- Softens the blow when a motor-driven slider reaches the end of its travel. Two land together.
- Load: a 30.5 kg slider and load at 250 mm/s. The screw, coupling and 100 W motor turn with it at 3000 rpm, about 0.1 kg cm² in all. The motor drives on into the stop until it stalls, with up to 535 N on each.
- Mounting: through a 3 mm hole in a wiper 2 mm thick with a steel core. Behind it is a pocket 4.2 across and 3 deep.
- It strikes a flat metal face. On one end's face, screw heads 5.5 across stand 3 mm proud, the nearest centred 7.4 mm from the bumper's axis. The wiper must not reach them.
- Each millimetre that it stands out costs stroke, so 6 mm is the most.
- It goes in by hand, without tools or glue.
- Grease, dust, room temperature; 4,800 a year.

Polyurethane takes repeated knocks and stands grease. It is also soft enough for a barb to strip from its mould and to snap in by hand.

The head is 7 mm across and passes the nearest screw head by about 1.2. It stands out 5 mm, which leaves 2 mm of squash before the wiper would meet the screw heads. Squashed that far, it would swell to about 8.9 across with straight sides and pass the nearest by only 0.2. But its ends grip, so it bulges wider in the middle and may touch the screw head: the test below must also show whether it rubs there.

The moving load carries ½ x 30.5 x 0.25² = 0.95 J, and the turning parts ½ x 0.00001 x 314² = 0.49 J. A motor that pushes with its full 1070 N all through the 2 mm adds 2.14 J. Together that is 3.6 J, a mean of 1790 N over 2 mm, or 895 N on each.

The stalled motor then holds 535 N on each: on 38.5 mm² that is 14 MPa. The blow is harder, so a grade that gives 2 mm under the stalled motor alone is too soft. Whether the squash stays within 2 mm has to be tested with the full load at 250 mm/s and the motor driving on, and it sets the hardness. The barb must still snap in by hand at that hardness.

The front edge is rounded by 1.2. A 3 mm stem as long as the wiper is thick ends in a barb of 3.7, which tapers so that it finds the hole and then catches behind the steel.

The model, in build123d:

```python
"""Bumper."""

import functools
from build123d import *

mouth = 0.4  # the barb's tip is so much smaller in radius than the stem
seal_thickness = 2
bumper_d = 7
bumper_length = 5
bumper_fillet = 1.2
stem_d, barb_d, barb_length = 3, 3.7, 2.5  # the barb snaps in behind the wiper's steel
BELOW = (Align.CENTER, Align.CENTER, Align.MAX)
ABOVE = (Align.CENTER, Align.CENTER, Align.MIN)


@functools.cache
def make_bumper():
    with BuildPart() as bumper:
        Cylinder(bumper_d / 2, bumper_length, align=ABOVE)
        fillet(bumper.faces().sort_by(Axis.Z)[-1].edges(), bumper_fillet)
        Cylinder(stem_d / 2, seal_thickness, align=BELOW)
        with Locations((0, 0, -seal_thickness)):
            Cone(stem_d / 2 - mouth, barb_d / 2, barb_length, align=BELOW)
    return bumper.part


result = make_bumper()
```
